This outer skin holds a tube furnace's heater together.

Inside is a rigid fibre sleeve, 375 mm in diameter and 1600 mm long, wrapped in a 10 mm blanket. Squeeze the blanket to 6 mm, so that nothing shifts when hot.

Distances are from the end at the tube's mouth. Four live straps, 30 × 8 mm, come out radially at 120, 400, 1200 and 1480 mm. They carry 105 A, with up to 170 V between them, and the shell is earthed. On the opposite side 6 mm thermocouples enter at 260, 800 and 1340 mm.

Two cradles, 8 mm thick with round seats of 390 mm, support it at 351 and 1104 mm, with up to 600 N each. At about 200 °C by estimate, it must slide there as it grows. Heaters are stacked at a pitch of 438 mm. We make 48 a year.

A rolled sheet suits this best: it goes on sprung open, is drawn tight round the blanket and is then welded along its seam. I use 1.5 mm stainless 304, which does not scale at 200 °C and needs no paint.

The inside diameter is 375 + 2 × 6 = 387 mm, which gives the blanket its squeeze. Outside it is 390 mm and fits the cradles' seats. At the given pitch 48 mm stays free between two heaters for air.

The shell has no feet or flanges. From cold it grows by about 1600 × 17e-6 × 180 = 4.9 mm, and a plain cylinder can slide in its cradles.

The holes for the straps are 50 mm across. A strap's corner lies 15.5 mm from its centre, so a centred strap keeps 9.5 mm of air to the earthed edge. The three thermocouples pass slots of 8 × 18 mm along the shell. They are cemented into the fibre, which does not follow the steel, and even if the shell's middle stays put it moves 540 × 17e-6 × 180 = 1.65 mm at the outer two. Round holes of 8 mm, with 1 mm all round, would miss by 0.65 mm and could crack their sheaths. The slots leave (18 - 6) / 2 = 6 mm each way, enough for the whole growth of 4.9 mm.

The part in build123d (millimetres):

```python
"""Heater shell. z = 0 lies at the first strap, 120 from the end at the tube's mouth, and z runs away from the mouth; the straps come out toward +x."""

from functools import cache
from build123d import *

CUT = Mode.SUBTRACT
RIGHT = Vector(1, 0, 0)
UP = Vector(0, 0, 1)
LEFT = -RIGHT


def facing(point, way, across=None):
    """A place whose z points the given way; on an upright face its y points up."""
    across = across or (RIGHT if abs(way.Z) > 0.5 else UP.cross(way))
    return Location(Plane(point, x_dir=across, z_dir=way))


SKIN = 1.5
COIL_PITCH = 20
COIL_TURNS = 68
COIL_L, TAP_TURNS = COIL_PITCH * COIL_TURNS, (0, 14, 54, 68)
TAPS = [Pos(0, 0, turns * COIL_PITCH) for turns in TAP_TURNS]
PROBE_Z = [(a + b) / 2 * COIL_PITCH for a, b in zip(TAP_TURNS, TAP_TURNS[1:])]
SHELL_D = 390
SHELL_Z = (-120, COIL_L + 120)
TAP_W = 30
PROBE_D = 6
PROBE_SLOT = 18  # along the shell, which grows past the thermocouples


def disc(d, z, spots=((0, 0),), mode=Mode.ADD):
    """Circles about the spots, over the range z."""
    with Locations(*[(u, v, sum(z) / 2) for u, v in spots]):
        Cylinder(d / 2, abs(z[1] - z[0]), mode=mode)


def rod(start, way, d, length, mode=Mode.ADD):
    with Locations(facing(start, way) * Pos(0, 0, length / 2)):
        Cylinder(d / 2, length, mode=mode)


def heater_wrap(outside, bore):
    with BuildPart() as part:
        disc(outside, SHELL_Z)
        disc(bore, SHELL_Z, mode=CUT)
        for at in TAPS:
            rod(at.position, RIGHT, TAP_W + 20, SHELL_D, CUT)
        with BuildSketch(Plane.YZ) as slots:
            with Locations(*[(0, z) for z in PROBE_Z]):
                SlotOverall(PROBE_SLOT, PROBE_D + 2, rotation=90)
        extrude(slots.sketch, SHELL_D, dir=LEFT, mode=CUT)
    return part.part


@cache
def make_heater_shell():
    return heater_wrap(SHELL_D, SHELL_D - 2 * SKIN)


result = make_heater_shell()
```
